- Clamps the bearings of a lathe spindle and must stay where it is set.
- Thread on the shaft: M35 × 1.5.
- It bears on a 1 mm lock washer that cannot turn. The washer has seven equally spaced tabs, 4.5 mm wide. They start at 20.2 mm radius and lean 25° toward the nut.
- One tab is folded square to lock the nut, and then lies between 20.7 and 21.7 mm radius.
- The nut is tightened to 50 N m, about 7 kN, and may be turned by up to 7° to meet a tab.
- A pulley's face is 9 mm from the washer.
- Made 1,000 times a year, for up to 2,500 rpm.

Turned from C45 and blackened, the nut is 45 mm across and 6 mm thick, which leaves 3 mm to the pulley. Six millimetres hold four turns of thread. Counting half the height as thread root, 7 kN / (π × 34 × 3 mm) is 22 MPa.

Four slots, 5 mm wide, cross the rim from 20.5 mm radius outward. They take a hook spanner, and each has room for a folded 4.5 mm tab. With seven tabs, four slots give 28 locking positions, so the nearest is never more than 6.5° away.

The face toward the washer is flat out to 20.2 mm radius and then slopes back at 30°. The tabs lean at only 25°, so the nut clamps the washer's ring without catching them.

The model, in FreeCAD:

```python
"""Lock nut."""

from math import radians, tan

import FreeCAD as App
import Part
from FreeCAD import Vector

THREAD_D = 35
EDGE = 0.5
NUT_D, NUT_T, NUT_FACE_R = 45, 6, 20.2
NUT_SLOTS, NUT_SLOT_W, NUT_SLOT_R = 4, 5, 20.5


def half_section(points):
    """The face through (r, z) points, to be revolved about Z."""
    return Part.Face(Part.makePolygon([Vector(r, 0, z) for r, z in points + points[:1]]))


NUT_CONE = (NUT_D / 2 - NUT_FACE_R) * tan(radians(30))

nut = half_section([
    (NUT_FACE_R, 0),
    (NUT_D / 2, NUT_CONE),
    (NUT_D / 2, NUT_T - EDGE),
    (NUT_D / 2 - EDGE, NUT_T),
    (THREAD_D / 2, NUT_T),
    (THREAD_D / 2, 0),
]).revolve(Vector(0, 0, 0), Vector(0, 0, 1), 360)

slot = Part.makeBox(NUT_SLOT_W, NUT_SLOT_W, NUT_T, Vector(NUT_SLOT_R, -NUT_SLOT_W / 2, 0))
for i in range(NUT_SLOTS):
    nut = nut.cut(slot.rotated(Vector(0, 0, 0), Vector(0, 0, 1), i * 360 / NUT_SLOTS))

result = nut
Part.show(result)
```
